In a 50:1 strain wave gear this is the toothed member that flexes and carries 151 N m at worst to the output, on 1,500 units a year. Heights are from the output face: the fixed gear has 102 internal teeth (module 0.9, 25°, tips 87.4, roots 90.1 mm, gaps 1.10 mm wide at 89 mm diameter) at 36.6 to 45.4, a wave bearing of 83.99 mm at 37 to 45 pushes out 0.68 mm a side at two places as it turns at up to 3,600 rpm, and another bearing starts at 46. The output flange offers a face at 16.8 and a 66 mm socket up to 18, a holder clamps from 21.3 with a 66 mm socket down to 20 and fills 80 mm diameter up to 36, ten M3 screws and, 18° from them, five 3 mm spring pins pass on a 61 mm circle, and a 55 mm hole stays clear.

With 102 fixed teeth, 50:1 needs 100 here. The boss must stay rigid while the rim moves 0.68 mm, so a thin cup joins them: bore 84 mm, wall 0.2 mm, rim about 0.8 mm.

The diaphragm leaves the boss midway, at 19, which leaves a pilot on each side. It tapers from 0.38 mm to 0.2 mm at 75 mm diameter to spread the bending. Shear peaks there, at 151,000 / (2π × 37.5² × 0.2) = 85 MPa; fatigue from the wave is the real limit and needs a life test.

Heat after cutting would warp such a wall, so it is cut from 42CrMo4 tube already at 42 HRC. The bore is ground while the wall is thick, and a plug in it carries the cup for the rest. The tooth gaps run 0.03 mm deeper at both ends, because a flaring cup tilts its teeth.

The part in build123d (millimetres):

```python
"""Flexspline. It is drawn round, as it is cut. In the unit the wave bearing springs its rim out by 0.68 mm a side, into mesh at two places."""

from math import acos, cos, degrees, pi, radians, sin, tan
from build123d import *

BORE = 55.1
EDGE = 0.3  # broken edges
CLOSE_SLIP = 0.01  # comes off the boss, which is ground to centre the gear
MODULE, PRESSURE_ANGLE = 0.9, 25
FLEX_TEETH = 100
FLEX_SHIFT, FLEX_THINNING, FLEX_TIP_D = -1.2, 0.38, 88.1
FLEX_ROOT_D = MODULE * (FLEX_TEETH + 2 * FLEX_SHIFT - 2.5)
FLEX_RELIEF = (0.15, 0.45)
ROOT_ROUND = 0.3  # the height of a root's arc
TOOTH_CROWN = 0.03  # the flexspline's gaps lie so much deeper at both ends, so that its flaring teeth bear over their whole face
TEETH_Z = 37
BOSS_Z, CLAMP_Z = 16.8, 21.3
FLOOR_Z = 19
BOSS_D, CUP_BORE, CUP_WALL = 66, 84, 0.2
CUP_R = 0.5  # at both ends of the diaphragm
DIAPHRAGM_ROOT, DIAPHRAGM_THIN_D = 0.38, 75  # it tapers to the wall's thickness, and so bends evenly
CUP_END_Z, RIM_TAPER = 45, 2
RIM_D = FLEX_ROOT_D - 4 * TOOTH_CROWN  # where the taper meets the teeth
DOWEL_D = 3
BOSS_CIRCLE = 61
BOSS_SCREWS = 10
BOSS_SCREW_HOLE = 3.4
DOWELS = 5
DOWEL_ANGLE = 180 / BOSS_SCREWS


def half_section(*corners):
    """The sketch of a turned piece, from (diameter, z) corners."""
    with BuildSketch(Plane.XZ) as sketch:
        Polygon(*[(d / 2, z) for d, z in dict.fromkeys(corners)], align=None)
    return sketch.sketch


def rims(piece, *corners):
    """The circular edges round the axis at these (diameter, z) corners."""
    circles = piece.edges().filter_by(GeomType.CIRCLE)
    return [e for e in circles for d, z in corners if abs(2 * e.radius - d) < 1e-3 and (e.arc_center - Vector(0, 0, z)).length < 1e-3]


def polar(radius, angle):
    return radius * cos(radians(angle)), radius * sin(radians(angle))


def involute(teeth, shift, d, thinning=0):
    """Half the angle that an outer gear's tooth, or an inner gear's gap, spans at this diameter."""
    pressure = radians(PRESSURE_ANGLE)
    at_base = (pi / 2 + 2 * shift * tan(pressure) - thinning / MODULE) / teeth + tan(pressure) - pressure
    roll = acos(MODULE * teeth * cos(pressure) / d)
    return degrees(at_base - tan(roll) + roll)


def tooth_gap(half_angle, root_d, tip_d, relief):
    """The sketch of a gap on +X: a round root, two flanks, and the rounding of the tips, which runs out into the air."""
    way, (depth, height) = 1 if tip_d > root_d else -1, relief
    foot, knee = root_d + 2 * way * ROOT_ROUND, tip_d - 2 * way * height
    tip = polar(tip_d / 2, half_angle(tip_d) + degrees(2 * depth / tip_d))
    with BuildSketch() as sketch:
        with BuildLine():
            flank = ThreePointArc(*[polar(d / 2, half_angle(d)) for d in (foot, (foot + knee) / 2, knee)])
            rounding = TangentArc(flank @ 1, tip, tangent=flank % 1)
            run_out = Line(tip, rounding @ 1 + (rounding % 1) * height / 2)
            mirror(about=Plane.XZ)
            start, end = flank @ 0, run_out @ 1
            ThreePointArc(start, (root_d / 2, 0), (start.X, -start.Y))
            Line(end, (end.X, -end.Y))
        make_face()
    return sketch.sketch


def flex_gap():
    return tooth_gap(lambda d: 180 / FLEX_TEETH - involute(FLEX_TEETH, FLEX_SHIFT, d, FLEX_THINNING), FLEX_ROOT_D, FLEX_TIP_D, FLEX_RELIEF)


boss, outside, root_z, back_z = BOSS_D - CLOSE_SLIP, CUP_BORE + 2 * CUP_WALL, FLOOR_Z - DIAPHRAGM_ROOT, FLOOR_Z - CUP_WALL
half_face = (CUP_END_Z - TEETH_Z) / 2
crown_r = half_face ** 2 / (2 * TOOTH_CROWN)
crown_axis, sweep_angle = Axis((FLEX_ROOT_D / 2 - crown_r, 0, 0), (0, 1, 0)), degrees((half_face + EDGE) / crown_r)
profile = flex_gap().rotate(crown_axis, -sweep_angle)
with BuildPart() as gap:
    revolve(profile, crown_axis, 2 * sweep_angle)
with BuildPart() as cup:
    revolve(half_section(
        (BORE, BOSS_Z), (boss, BOSS_Z), (boss, root_z), (DIAPHRAGM_THIN_D, back_z), (outside, back_z),
        (outside, TEETH_Z - RIM_TAPER), (RIM_D, TEETH_Z), (FLEX_TIP_D, TEETH_Z), (FLEX_TIP_D, CUP_END_Z), (CUP_BORE, CUP_END_Z),
        (CUP_BORE, FLOOR_Z), (boss, FLOOR_Z), (boss, CLAMP_Z), (BORE, CLAMP_Z)), Axis.Z)
    fillet(rims(cup, (CUP_BORE, FLOOR_Z), (boss, root_z), (boss, FLOOR_Z)), CUP_R)
    fillet(rims(cup, (outside, back_z)), CUP_R + CUP_WALL)
    chamfer(rims(cup, (BORE, BOSS_Z), (boss, BOSS_Z), (BORE, CLAMP_Z), (boss, CLAMP_Z), (CUP_BORE, CUP_END_Z), (FLEX_TIP_D, CUP_END_Z)), EDGE)
    with PolarLocations(BOSS_CIRCLE / 2, BOSS_SCREWS):
        Hole(BOSS_SCREW_HOLE / 2)
    with PolarLocations(BOSS_CIRCLE / 2, DOWELS, DOWEL_ANGLE):
        Hole(DOWEL_D / 2)
    with Locations((0, 0, TEETH_Z + half_face)), PolarLocations(0, FLEX_TEETH, 180 / FLEX_TEETH):
        add(gap.part, mode=Mode.SUBTRACT)

result = cup.part
```
